- Carries and drives one wheel of a pallet shuttle, and passes torque on to a second wheel by chain.
- Datum: the wheel hub's inner face, z = 0, outward positive.
- Wheel hub: bore Ø25, 27 long, keyway 8 wide. It must come off outward.
- Bearings, bore 30: a roller bearing from z = -32 to -7, a ball bearing from -73 to -57, with a spacer between.
- Sprocket: bore Ø25, 28 long, keyway 8 wide, tooth centre at z = -88, outer tooth face at -84.4.
- Shaft coupling: bore Ø25, keyway 8 wide, from z = -190 to -161.
- Wheel load 4.6 kN at z = -3. Torque 53 N m at peak, 105 if the other end loses grip. Up to 300 rpm, both ways.
- Yearly need: 600.

Everything slides on from one end or the other, so the diameters step down both ways from a single collar. The collar is Ø38 and fills the 7 mm between roller bearing and hub. Inboard of it runs a Ø30 journal, with a circlip groove behind the ball bearing. The journal ends at z = -84.4, where its shoulder places the sprocket.

The load line is 16.5 mm from the roller bearing's middle, so bending there is only 4,600 x 16.5 / 2,650 = 29 MPa. Torque governs the Ø25 tail: 105 N m gives 34 MPa before the keyseats' notch effect. I turn it from heat-treated 42CrMo4 because the keyseats see reversing torque.

Three keyseats, each 22 long and 4 deep, are milled in line in one clamping. The outer end stops 0.5 short of the hub's face and is tapped M12, so a cap and screw clamp the hub against the collar and release it outward.

The model, in FreeCAD:

```python
"""Driven axle."""

import math
import FreeCAD as App
import Part
from FreeCAD import Vector

PITCH = {3: 0.5, 4: 0.7, 5: 0.8, 6: 1, 8: 1.25, 10: 1.5, 12: 1.75}
TAP_DRILL = {3: 2.5, 4: 3.3, 5: 4.2, 6: 5, 8: 6.8, 10: 8.5, 12: 10.2}
FIT = 0.03  # off a spigot or journal
JOURNAL_6206 = 30.01
SHAFT = 25
KEY_W = 8
KEY_H = 7
KEYSEAT = 4
CLIP_30 = (28.6, 1.6)
TOOTH_W = 7.2
B22206 = (30, 62, 25)
MAIN_X = 526
MAIN_SEAT = 27
MAIN_CHAIN_X = 438
SPROCKET_L = 28
MAIN_BEARINGS_X = (453, 494)
MAIN_STACK_X = MAIN_BEARINGS_X[1] + B22206[2]
MAIN_JOINT_X = 320
JAW_L = 90
JAW_GAP = 32
X, Z = Vector(1, 0, 0), Vector(0, 0, 1)


def drill(shape, z, d, depth):
    return shape.cut(Part.makeCylinder(d / 2, depth, Vector(0, 0, z - depth)))


def tap(shape, z, m, depth):
    """Blind threads, drilled three pitches deeper."""
    shape = drill(shape, z, m, depth)
    return drill(shape, z, TAP_DRILL[m], depth + math.ceil(3 * PITCH[m]))


def half_section(*corners):
    """The section of a turned piece from its corners: radius, z and, if it has one, a chamfer."""
    points = []
    for before, corner, after in zip(corners[-1:] + corners[:-1], corners, corners[1:] + corners[:1]):
        here = Vector(corner[0], 0, corner[1])
        if len(corner) == 2:
            points.append(here)
        else:
            for other in (before, after):
                along = Vector(other[0], 0, other[1]) - here
                along.normalize()
                points.append(here + along * corner[2])
    return Part.Face(Part.makePolygon(points + points[:1]))


def keyseat(shape, z, length, d=SHAFT):
    x, w, s = d / 2 - KEYSEAT, KEY_W / 2, (length - KEY_W) / 2
    a, b = Vector(x, -w, z - s), Vector(x, -w, z + s)
    c, e = Vector(x, w, z + s), Vector(x, w, z - s)
    slot = Part.Wire([
        Part.LineSegment(a, b).toShape(),
        Part.Arc(b, Vector(x, 0, z + length / 2), c).toShape(),
        Part.LineSegment(c, e).toShape(),
        Part.Arc(e, Vector(x, 0, z - length / 2), a).toShape(),
    ])
    return shape.cut(Part.Face(slot).extrude(X * KEY_H))


def groove(r, z, clip):
    """The corners of a circlip's groove, from z upward."""
    return (r, z), (clip[0] / 2, z), (clip[0] / 2, z + clip[1]), (r, z + clip[1])


JAW_KEY = (JAW_L + JAW_GAP) / 4  # from the joint
SPROCKET_SHOULDER = MAIN_CHAIN_X + TOOTH_W / 2
AXLE_KEYS = ((MAIN_X + MAIN_SEAT / 2, 22), (SPROCKET_SHOULDER - SPROCKET_L / 2, 22), (MAIN_JOINT_X + JAW_KEY, 22))  # wheel, sprocket, coupling
tail = MAIN_JOINT_X + JAW_GAP / 2

r, bore, end = (SHAFT - FIT) / 2, JOURNAL_6206 / 2, MAIN_SEAT - 0.5
collar, shoulder = MAIN_STACK_X - MAIN_X, SPROCKET_SHOULDER - MAIN_X
section = half_section((0, tail - MAIN_X), (r, tail - MAIN_X, 1), (r, shoulder), (bore, shoulder, 1),
                       *groove(bore, MAIN_BEARINGS_X[0] - CLIP_30[1] - MAIN_X, CLIP_30), (bore, collar), (19, collar, 0.5),
                       (19, 0, 0.5), (r, 0), (r, end, 1), (0, end))
axle = section.revolve(Vector(0, 0, 0), Z, 360)
axle = tap(axle, end, 12, 25)
for x, length in AXLE_KEYS:
    axle = keyseat(axle, x - MAIN_X, length)

result = axle
Part.show(result)
```
